Each foot of a robot track stands on the point of an M16 levelling screw and is held down by two M12 studs, 38 mm either side of it along the track. This part goes between them and a concrete floor: it spreads up to 15 kN of pressure, resists 7 kN of lift and must stay reachable from above for drilling the floor and tightening. The foot's lug covers 70 mm either side of the screw along the track, and 38 mm outwards from it, from 40 mm above the floor. A cover's skirt hangs 3 mm outside the screw's line, from 155 mm above the floor. The shop needs 1,680 a year.

Reach from above sets the outline. Two 14 mm holes for M12 anchors lie 105 mm either side of the levelling screw, beyond the lug, and 25 mm outside its line. A 24 mm washer there still clears the cover's skirt by 10 mm, so the floor can be drilled through the plate.

That leads to sawn S235 flat bar, 100 x 260 x 15 mm. Under 15 kN it presses on the concrete with 0.6 MPa on average.

The thickness serves two needs. It gives the studs, in tapped M12 holes, more than a diameter of thread. In lift, each stud pulls 3.5 kN at 67 mm from its anchor; the 234 N m stress the section beside the stud's hole to about 70 MPa.

The levelling screw stands on the plain top, with no socket, so the foot can be shifted until the studs go in. Four holes drilled in a jig, two of them then tapped, are the only machining.

CAD program (CadQuery, mm):

```python
"""Floor plate.

The origin is the middle of its underside, 3 outside the levelling screw's line; x points outwards, y along the track.
FLOOR_X, JACK_X and ANCHOR_X are measured from the track's centre line.
"""

import cadquery as cq

FLOOR_W, FLOOR_L, FLOOR_T, FLOOR_X = 100, 260, 15, 495
JACK_X, HOLD_Y, ANCHOR_X, ANCHOR_Y = 492, 38, 517, 105

result = (
    cq.Workplane("XY")
    .box(FLOOR_W, FLOOR_L, FLOOR_T, centered=(True, True, False))
    # tapped
    .pushPoints([(JACK_X - FLOOR_X, y) for y in (-HOLD_Y, HOLD_Y)])
    .circle(12 / 2)
    .cutThruAll()
    # drilled
    .pushPoints([(ANCHOR_X - FLOOR_X, y) for y in (-ANCHOR_Y, ANCHOR_Y)])
    .circle(14 / 2)
    .cutThruAll()
)
```
